In a winch's oil-filled load brake, a friction disc of 96 mm outside and 25 mm inside diameter is squeezed between a turning cam and a plate that must not turn. Design that fixed plate. Two 9.53 mm pins hold it, parallel to the axis and 30 mm either side of it; their tips stop 3 mm short of the disc's face at rest. The plate slides 1.2 mm along them as the brake closes.

A hub pilot of 24.7 mm diameter turns in its middle. Behind it, an arched leaf spring 44 mm wide presses along two straight edges, about 41 mm either side of the axis. The clamping force reaches 30 kN and the brake torque 95 N m. One plate goes into each of 300 winches a year.

The spring loads the plate along two short edges, while the disc wants pressure all the way round. The plate therefore has to be stiff and flat. I make it a plain ring of 42CrMo4, 96 mm in diameter and 9.4 mm thick, hardened and ground on its faces.

Its thickness also gives the pins 6.4 mm of engagement. Each pin takes 95,000/60 = 1.6 kN, or 1,600/(9.53 × 6.4) = 26 MPa on the hole's wall. When the brake closes, the tips still stay 1.8 mm clear of the disc.

The pin holes are 10.3 mm, loose enough for the plate to slide and settle square to the disc. The bore is 25.5 mm, 0.4 mm clear of the pilot all round. Both faces are alike, so it can't be fitted the wrong way.

The model, in OpenSCAD:

```openscad
// Brake retainer.

$fn = 96;

unf_38_clearance_d = 10.3;
disc_d = 96;
pilot_d = 25;
retainer_t = 9.4;
pin_r = 30;

pin_holes = [[pin_r, 0], [-pin_r, 0]];
outside = disc_d;
inside = pilot_d + 0.5;
thickness = retainer_t;
holes = pin_holes;
hole_d = unf_38_clearance_d;

linear_extrude(height = thickness)
    difference() {
        circle(d = outside, $fn = 256);
        circle(d = inside);
        for (p = holes)
            translate(p) circle(d = hole_d);
    }
```
